This is the segment between the two bending joints of a prosthetic thumb; 30 are needed a year. Take the root pivot as origin, z toward the tip and y toward the back. The root turns 90 degrees on a 3 mm pin between cheeks 12 mm apart, whose back wall ends at z = 3. At z = 31 the segment carries the end segment, 10.4 mm wide at its root, on another 3 mm pin in two flanged 6 mm bushes; that joint also turns 90 degrees, and opens until the end segment's heel lands on this one at z = 25. A 0.8 mm steel rope pulls the root round at 6 mm radius with up to 84 N, holds it with up to about 150 N when two fingers press on the locked thumb with 6 N each, and ends in a crimped stop of 3.2 x 3.2 mm. A 1.2 mm thick link with 3.8 mm eyes runs inside, from (3.2, 4.6) to (-5.1, 33.4) when the thumb is straight. Lugs of 2.4 mm radius hold its pins: one 5.6 mm wide on the back wall, and one 5 mm wide on the end segment. Two opening springs, 8 mm inside and 2.6 mm long, sit at each pivot. The segment must stop itself bending backwards. Sweat and grit get in.

Rope, link and springs all share a root that must pass between cheeks 12 mm apart, so I make it 11.6 mm wide and divide it. A 6.2 mm core in the middle carries the rope's drum, and a 7.2 mm hub on each side carries a spring.

The drum's groove bottoms at 5.6 mm radius, which puts the rope's centre at 6. From there a 1.3 mm tunnel bends aside past the link's 1.7 mm slot, to a 3.6 mm pocket in one flank for the stop. No drill can follow that bend, so the part is sintered PA12.

The far end is a fork 14.8 mm wide with 2 mm cheeks, 10.8 mm apart. Pin and bush seats are printed small and reamed, 0.04 mm under size, for a press fit.

Two lips behind the root land on the cheeks' back wall at full opening. One flank also has a shallow round pit.

The part in build123d (millimetres):

```python
"""Thumb first segment."""

import math
from build123d import *

X = Vector(1, 0, 0)
Z = Vector(0, 0, 1)
ADD, CUT, KEEP = Mode.ADD, Mode.SUBTRACT, Mode.INTERSECT
ON = (Align.CENTER, Align.CENTER, Align.MIN)
FAR = 200  # past every piece
FINGERS = {
    "little": (136, 28, 21), "ring": (139.5, 32, 24), "middle": (144, 32, 26), "index": (142, 30, 24.5)}
THUMB_FIRST = 31
BEND_RANGE = 90
KNUCKLE_GAP, MIDDLE_GAP, SIDE_PLAY = 12, 10.8, 0.2
KNUCKLE_CORE, MIDDLE_CORE, HUB_D, CORE_HUB_R = 6.2, 5, 7.2, 2.9  # a segment's root: a core, with a hub for a spring on either side
EYE_R = 6.25
FLOOR = 6
LIPS = (6, 8.6)
WALL_TOP = 3
HUMP = (6, 13)
PIN_D = 3
PRESS = 0.04
BUSH_D = 6
BUSH_W = 2
FLANGE_D = 7.2
FLANGE_W = 0.6
FLANGE_ROOM = 0.4
LEAD_IN, FIT = 0.3, 0.3  # FIT: the room between a printed face and its neighbour
TENDON_D, TENDON_R, TENDON_HOLE = 0.8, 6, 1.3  # stainless rope 7 x 49, breaking at 440 N, on a drum of 15 diameters
DRUM_R, DRUM_END, DRUM_LEAVE, GROOVE_W = 6.7, 55, 55, 1.2  # the drum reaches so many degrees under the gripping side, and the tendon leaves it so many above
TUNNEL_ROLL, TUNNEL_R, TUNNEL_TURN, TUNNEL_RUN = 40, 4.5, 70, 1.2  # from there a tunnel bends aside, past the link, to a pocket in one flank
STOP_POCKET = 3.6
CRANK, FORK_CRANK, END_CRANK = 5.6, 55, 155  # the link's pins: their distance from their pivots, and their angles from the back toward the tip
LINK_EYE = 3.8
LINK_SLOT = 1.7
LUG_R = 2.4
PIN_WALL = 0.6
WIRE = 0.4
COIL_R = 4.2
LEG_ANGLE = 60
LEG_BACK = COIL_R + WIRE / 2
LEG_LEDGE = 2.5
THUMB_PIT = (-3.6, 6.8, 2.8, 0.8)  # in the flank of the thumb's first segment: across, back from the end joint, wide and deep
FIRST_ROOT = 7
FIRST_SECTIONS = [(12.6, 11.6, 2.2), (13.2, 11.6, 3.2), (14.2, 11.8, 2.6)]  # width, thickness, corner: at root, middle, eye


def slab(x, y, z, mode=ADD):
    """A box between two x, two y and two z."""
    with Locations((min(x), min(y), min(z))):
        return Box(max(x) - min(x), max(y) - min(y), max(z) - min(z), align=(Align.MIN,) * 3, mode=mode)


def rod(d, at, way, length, mode=ADD):
    """A cylinder that starts at a point."""
    with Locations(facing(at, way)):
        return Cylinder(d / 2, length, align=ON, mode=mode)


def mouth(d, at, way, size=LEAD_IN, mode=CUT):
    """The lead-in of a hole that starts at a point."""
    with Locations(facing(Vector(at) - Vector(way) * 0.1, way)):
        return Cone(d / 2 + size + 0.1, d / 2 - 0.1, size + 0.2, align=ON, mode=mode)


def facing(at, way):
    """A place whose z points that way."""
    return Location(Plane(Vector(at), z_dir=Vector(way)))


def both(size):
    return -size / 2, size / 2


def spot(place, *at):
    return (place * Pos(*at)).position


def heading(place, way=Z):
    return (place * Pos(way)).position - place.position


def polar(r, angle):
    """A point of a segment's side view, so many degrees from its back toward its tip."""
    return Vector(r, 0).rotate(Axis.Z, angle)


def lofted(sections, ruled=False):
    """A solid through rounded rectangles: (place, width, thickness, corner)."""
    with BuildPart() as solid:
        for place, width, thickness, corner in sections:
            with BuildSketch(Plane(place)):
                RectangleRounded(width, thickness, corner)
        loft(ruled=ruled)
    return solid.part


def tube(path, outside, inside=0):
    with BuildPart() as solid:
        with BuildSketch(Plane(path @ 0, z_dir=path % 0)):
            Circle(outside / 2)
            if inside:
                Circle(inside / 2, mode=CUT)
        sweep(path=path, is_frenet=True)
    return solid.part


FORK_PIN, END_PIN = polar(CRANK, FORK_CRANK), polar(CRANK, END_CRANK)


def link_length(length):
    return (Vector(0, length) + END_PIN - FORK_PIN).length


def middle_angle(length, knuckle):
    """The angle that the link gives the middle joint."""
    reach = polar(CRANK, FORK_CRANK - knuckle) - Vector(0, length)
    spread = math.acos((reach.length**2 + CRANK**2 - link_length(length) ** 2) / (2 * reach.length * CRANK))
    return math.degrees(math.atan2(reach.Y, reach.X) - spread) % 360 - END_CRANK


def link_place(length, knuckle):
    """The link in its first segment's side view: on the back wall's pin, with its x toward the end segment's."""
    start = polar(CRANK, FORK_CRANK - knuckle)
    along = Vector(0, length) + polar(CRANK, END_CRANK + middle_angle(length, knuckle)) - start
    return Pos(start) * Rot(0, 0, math.degrees(math.atan2(along.Y, along.X)))


def tunnel(side, turn=TUNNEL_TURN):
    """A place on the tendon's bend in a first segment, heading away from the drum."""
    return Rot(-DRUM_LEAVE, 0, 0) * Pos(0, -TENDON_R, 0) * Rot(0, 0, side * TUNNEL_ROLL) * Pos(0, -TUNNEL_R, 0) * Rot(turn, 0, 0) * Pos(0, TUNNEL_R, 0)


DIGITS = [*FINGERS, "thumb"]
FLANK = {d: -1 if d == "thumb" else 1 for d in DIGITS}  # the side of the stop's pocket: -1 is toward -x


def cross_seat(d, at, width, stock):
    """A pressed pin's seat across a segment, with a lead-in at both ends."""
    rod(d - stock, (-width / 2, at.X, at.Y), X, width, CUT)
    for side in (-1, 1):
        mouth(d - stock, (side * width / 2, at.X, at.Y), X * -side)


def bush_seats(gap, stock):
    """A flanged bush's seat in each cheek."""
    rod(BUSH_D - PRESS - stock, (-gap, 0, 0), X, 2 * gap, CUT)
    for side in (-1, 1):
        shoulder = X * side * (gap / 2 + BUSH_W - FLANGE_W)
        rod(FLANGE_D + FLANGE_ROOM, shoulder, X * side, BUSH_W, CUT)
        mouth(BUSH_D - PRESS - stock, shoulder, X * -side)


def leg_ramp(top):
    """Two corners of the face under a segment's root on which its springs' legs press."""
    c, s = math.cos(math.radians(LEG_ANGLE)), math.sin(math.radians(LEG_ANGLE))
    return ((LEG_BACK - top * s) / c, top), (0, LEG_BACK / s)


def link_room(length, places):
    """What a link sweeps out of a segment; its eye passes all along, and a wall stays round the pivot pin."""
    with BuildPart() as room:
        with BuildSketch(Plane.YZ):
            with Locations(*[place * Pos(link_length(length) / 2, 0) for place in places]):
                SlotCenterToCenter(link_length(length), LINK_EYE + 2 * FIT)
            Circle(PIN_D / 2 + PIN_WALL, mode=CUT)
        extrude(amount=LINK_SLOT / 2, both=True)
    return room.part


LINK_SWEEP = [BEND_RANGE * k / 4 for k in range(5)]
LUG_SWING, NECK_BACK = CRANK + LUG_R + FIT, FORK_PIN.X - LUG_R - FIT


def first_segment(length, side=1, stock=0):
    eye_w, root_w, front, top = MIDDLE_GAP + 2 * BUSH_W, KNUCKLE_GAP - 2 * SIDE_PLAY, -FIRST_SECTIONS[0][1] / 2, FIRST_ROOT + 0.5
    ramp = leg_ramp(top)
    with BuildPart() as groove:
        with Locations(Rot(-DRUM_LEAVE, 0, 0)):
            slab(both(GROOVE_W), (-TENDON_R - GROOVE_W / 2, FLOOR), (-2 * FLOOR, 0))
        rod(2 * TENDON_R - TENDON_D, (-GROOVE_W, 0, 0), X, 2 * GROOVE_W, CUT)
    with BuildPart() as link:
        add(lofted([(Pos(0, 0, z), *s) for z, s in zip((FIRST_ROOT, length / 2, length - 1), FIRST_SECTIONS)]))
        with BuildSketch(Plane.YZ):  # the springs' ramp, and the lips under their hump
            Polygon(*ramp, (LIPS[0], ramp[1][1]), (LIPS[0], WALL_TOP), (LIPS[1], WALL_TOP), (LIPS[1], HUMP[0]), (WALL_TOP, HUMP[1]), align=None)
        extrude(amount=root_w / 2, both=True)
        with BuildSketch(Plane.YZ):  # the room of the back wall's lug, which holds the link's pin
            Circle(LUG_SWING)
            Rectangle(2 * LIPS[1] + 1, 2 * ramp[1][1])
            with Locations((NECK_BACK - FAR / 2, 0)):
                Rectangle(FAR, FAR, mode=CUT)
        extrude(amount=KNUCKLE_CORE / 2, both=True, mode=CUT)
        with BuildSketch(Plane.YZ):  # the drum
            Circle(DRUM_R)
            Polygon((0, 0), (0, FAR), (-FAR, 0), polar(FAR, 180 + DRUM_END), align=None, mode=KEEP)
            Polygon((NECK_BACK, 0), (NECK_BACK, top), (front, top), (front, 0), align=None)
            Circle(CORE_HUB_R)
        extrude(amount=KNUCKLE_CORE / 2, both=True)
        for way in (-X, X):
            rod(HUB_D, way * KNUCKLE_CORE / 2, way, (root_w - KNUCKLE_CORE) / 2)
        cross_seat(PIN_D - PRESS, Vector(), root_w, stock)
        add(groove.part, mode=CUT)
        start, seat_at = tunnel(side, 0), tunnel(side) * Pos(0, 0, TUNNEL_RUN)
        bend = Edge.make_tangent_arc(start.position, heading(start), tunnel(side).position)
        add(tube(Wire([Edge.make_line(spot(start, 0, 0, -FIT), bend @ 0), bend, Edge.make_line(bend @ 1, spot(seat_at, 0, 0, FIT))]), TENDON_HOLE), mode=CUT)
        rod(STOP_POCKET, seat_at.position, heading(seat_at), 2 * FLOOR, CUT)
        with Locations((0, 0, length)):
            rod(2 * EYE_R, (-eye_w / 2, 0, 0), X, eye_w)
            slab(both(MIDDLE_GAP), (-FAR, LEG_BACK), (-FLOOR, FAR), CUT)
            slab(both(MIDDLE_GAP), both(FAR), (LEG_LEDGE - FLOOR, FAR), CUT)
            slab(both(MIDDLE_CORE + 2 * FIT), both(FAR), (-FLOOR, FAR), CUT)
            slab(both(MIDDLE_CORE + 2 * FIT), (-FAR, FIT), (FIT - LUG_SWING, 0), CUT)
            bush_seats(MIDDLE_GAP, stock)
        add(link_room(length, [link_place(length, a) for a in LINK_SWEEP]), mode=CUT)
    return link.part


stock = 0

across, back, wide, deep = THUMB_PIT
with BuildPart() as link:
    add(first_segment(THUMB_FIRST, FLANK["thumb"], stock))
    rod(wide, (FIRST_SECTIONS[-1][0] / 2 - deep, across, THUMB_FIRST - back), X, FLOOR, CUT)

result = link.part
```
